- Keeps three air muscles in place round the thin spine of a soft arm, and stops the spine from buckling under up to 1170 N. Eighteen a year, spaced 15.6 mm apart.
- Datum: spine axis. The spine's hose is 6 mm across.
- Muscles lie at 0, 120 and 240°. At the section's ends they are centred 16 mm from the axis. They are 15.5 mm across when straight and 19.2 mm at full bend.
- A muscle must draw out lengthwise with its end fittings, 11 mm hexagons.
- A soft foam sleeve of 48 mm bore lies round everything.
- Nothing may chafe the nylon braid.

The eyes are 19.5 mm, so a muscle at full bend still passes with 0.3 mm to spare. They are centred 14 mm from the axis. A straight muscle then touches the outer edge of its eye, and a swollen one grows inwards. That leaves 1.25 mm between eye and spine hose, and 1.25 mm outside the eye.

A sideways push from a muscle would bend separate rings, so the guide is one disc, 5 mm thick, with 4.7 mm between neighbouring eyes.

Three flats, 19 mm from the axis, cut the disc back between the muscles. At the eyes the disc is 25 mm in radius and presses 1 mm into the foam.

All edges of the holes are rounded by 0.4 mm to spare the braid. Printing in nylon powder gives this shape without tools.

CAD program (CadQuery, mm):

```python
"""Guide. A disc, which bears the muscles' push in any direction. A muscle with its fittings draws through an eye."""

import cadquery as cq

braid_d = 15.5  # over a muscle, when the section is straight
eye_d = 19.5  # in the guides: a muscle fills it just past the end of the swing, and is necked by it from there on
MUSCLE_R = 16
SPINE_HOSE_D = 6
GUIDE_T = 5
GUIDE_FLAT_R = 19
GUIDE_EDGE = 0.4
GUIDE_WALL, GUIDE_WEB = 1.25, 1  # outside an eye, and the least between an eye and the spine hose


def eye_r(eye_d, braid_d):
    """The muscles lie at the outside of their eyes, and swell inward as far as the web round the spine hose lets them."""
    return max(MUSCLE_R - (eye_d - braid_d) / 2, (SPINE_HOSE_D + eye_d) / 2 + GUIDE_WEB)


r = eye_r(eye_d, braid_d)

flats = cq.Workplane("XY").polygon(3, 4 * GUIDE_FLAT_R).extrude(GUIDE_T / 2, both=True)

guide = (
    cq.Workplane("XY")
    .circle(r + eye_d / 2 + GUIDE_WALL)
    .extrude(GUIDE_T / 2, both=True)
    .intersect(flats)
    .cut(cq.Workplane("XY").polarArray(r, 0, 360, 3).circle(eye_d / 2).extrude(GUIDE_T / 2, both=True))
    .cut(cq.Workplane("XY").circle(SPINE_HOSE_D / 2).extrude(GUIDE_T / 2, both=True))
    .edges("%CIRCLE")
    .filter(lambda e: e.radius() < GUIDE_FLAT_R)  # the rims of the eyes and of the spine's hole
    .fillet(GUIDE_EDGE)
)

result = guide
```
